Design the undercarriage leg for a foam toy aircraft of 41 g; one shape serves all three positions, 600,000 a year. Measure from the axle. The wheel is 12.4 mm in diameter and 2.9 mm wide at the hub. It runs on a steel pin of 1.2 × 6 mm, which has a 1.4 mm knurl over the last 1.3 mm of one end. The foam's underside lies 19.6 mm above the axle and has a hole of 12.4 × 11.8 mm at its mouth, narrowing by 2° a side and at least 3.6 mm deep, with a 17.8 × 14 mm flat round it. Over the main legs the foam is about 7.5 mm thick. The flat can hardly grow: the nose is about 17.6 mm wide there, and a rotor ring and a screw stand close beside each main leg. In a 1 m fall all 0.4 J may arrive on a single leg.

A fall pushes the leg up into soft foam, so the load must be spread. A flange of 17.4 × 13.6 mm bears on the flat, and a 2.5 mm spigot enters the hole with 0.05 mm a side for glue at the mouth; near its top it presses 0.03 mm into the foam, which yields.

The flange still spreads the load too little for the 1 m fall. Less the hole and the open back, it bears on about 68 mm². Bead foam crushes at about 0.2 MPa, here 14 N, so 0.4 J would take 29 mm of foam, and the main legs have 7.5 mm. To stop the fall in 4 mm the flange would have to bear on 500 mm², for which there is no room. So the leg misses this need, and no flange that fits this foam can cure it.

The cure needs another foam body, so the lead engineer must choose before either mould is cut. I propose that foam take the place of the leg's box. The foam's designer would fill the hole and bring the foam down 11 mm as a block, with the flange's outline at its foot and 2° of draft a side. At its top the block would measure 18.2 × 14.4 mm, which still clears ring and screw and stands about 0.3 mm a side out of the nose. The leg would become a closed plate of 17.4 × 13.6 × 1.2 mm, glued under the block, with the same fork below it. The plate would bear on 219 mm², so the foam would crush at 44 N and stop the fall in 9 mm, half of the 18.5 mm that would then lie over the main legs. The plate's overhang would bend at about 15 MPa, which PA6 carries. A 1 m drop on each leg must confirm this before the mould is cut. Until the foam is changed, the leg keeps the box, which reaches the flat and fits the hole, and the miss stands.

Below the flange the leg is a box with 0.6 mm walls, open at the top and back. The mould's core enters from the top and shuts off in the open back. At 0.6°, the draft of the other walls, the steel faces would rub there and soon let flash through. So the sides of that opening lean 3°, which narrows it from 8.8 mm at the top to 7.3 mm at the floor. The box ends 7.4 mm above the axle, 1.2 mm clear of the wheel.

Two fork cheeks hold the pin. The gap is 3.2 mm at the top and, with draft, about 3.4 mm at the axle, so the 2.9 mm hub turns freely. The holes are 1.19 mm for a light press, and the knurl bites into one cheek to keep the pin in.

I injection-mould it in PA6, which is tough enough for thin cheeks with a knurl pressed in. A side core forms the axle holes.

The part in build123d (millimetres):

```python
"""Leg. A box with a flange that bears on the foam, and a fork for the wheel; the origin lies on the axle."""

import math
from build123d import *

DRAFT = 0.6
SHUT_OFF_DRAFT = 3  # on the sides of the open back, where the mould's core shuts off
LEG_W, LEG_L, LEG_Z, LEG_TOP, LEG_R, LEG_WALL, LEG_FLOOR = 12, 11.4, 7.4, 19.6, 1.6, 0.6, 0.7
FLANGE_W, FLANGE_L, FLANGE_R, SPIGOT_H = 17.4, 13.6, 4.5, 2.5  # each leg is open at the back, and glued by its flange and spigot
FORK_GAP, FORK_T, FORK_L, FORK_R = 3.2, 1.1, 8.6, 2.6
PIN_D = 1.2
PIN_GRIP = 0.01


def tan(degrees):
    return math.tan(math.radians(degrees))


def rounded_outline(corners, mirrored=False):
    """A face from corners (x, y, radius), mirrored about the centre line if asked."""
    with BuildSketch() as outline:
        with BuildLine():
            Polyline(*[c[:2] for c in corners], close=True)
        make_face()
        for x, y, radius in corners:
            if radius:
                fillet(outline.vertices().sort_by_distance((x, y, 0))[0], radius)
        if mirrored:
            mirror(about=Plane.YZ)
    return outline.sketch


def drafted(x, y, width, length, radius, z0, z1, flare):
    """A round-cornered block that has its sizes at z0 and widens toward z1 by the angle flare."""
    with BuildPart() as block:
        with BuildSketch(Plane.XY.offset(z0)):
            with Locations((x, y)):
                RectangleRounded(width, length, radius) if radius else Rectangle(width, length)
        extrude(amount=z1 - z0, taper=-flare)
    return block.part


def leg_section(inset=0):
    """Width, length and corner radius of a leg's box at its top."""
    flare = 2 * (LEG_TOP - LEG_Z) * tan(DRAFT)
    return LEG_W + flare - 2 * inset, LEG_L + flare - 2 * inset, LEG_R - inset


def leg_hollow(grow=0):
    """The inside of a leg's box, and its open back."""
    top, floor = LEG_TOP + SPIGOT_H, LEG_Z + LEG_FLOOR - grow
    return [drafted(0, 0, *leg_section(LEG_WALL - grow), top, floor, -DRAFT),
            drafted(0, FLANGE_L / 2, LEG_W - 2 * (LEG_R - grow), FLANGE_L, 0, top, floor, -SHUT_OFF_DRAFT)]


with BuildPart() as leg:
    with BuildSketch(Plane.YZ):
        add(rounded_outline([(-FORK_L / 2, LEG_Z, 0), (-FORK_R, -FORK_R, FORK_R - 0.2), (FORK_R, -FORK_R, FORK_R - 0.2), (FORK_L / 2, LEG_Z, 0)]))
    extrude(amount=LEG_W, both=True)
    add(drafted(0, 0, FORK_GAP + 2 * FORK_T, LEG_L, 0, LEG_Z, -LEG_Z, -DRAFT), mode=Mode.INTERSECT)
    add(drafted(0, 0, FORK_GAP, LEG_L, 0, LEG_Z, -LEG_Z, DRAFT), mode=Mode.SUBTRACT)
    with BuildPart() as box:
        add(drafted(0, 0, LEG_W, LEG_L, LEG_R, LEG_Z, LEG_TOP, DRAFT))
        fillet(box.edges().group_by(Axis.Z)[0], 0.6)
        with BuildSketch(Plane.XY.offset(LEG_TOP)):
            RectangleRounded(FLANGE_W, FLANGE_L, FLANGE_R)
        extrude(amount=-LEG_FLOOR)
        add(drafted(0, 0, *leg_section(), LEG_TOP, LEG_TOP + SPIGOT_H, 0))
        chamfer(box.edges().group_by(Axis.Z)[-1], 0.3)
        add(leg_hollow(), mode=Mode.SUBTRACT)
    Cylinder((PIN_D - PIN_GRIP) / 2, LEG_W, rotation=(0, 90, 0), mode=Mode.SUBTRACT)

result = leg.part
```
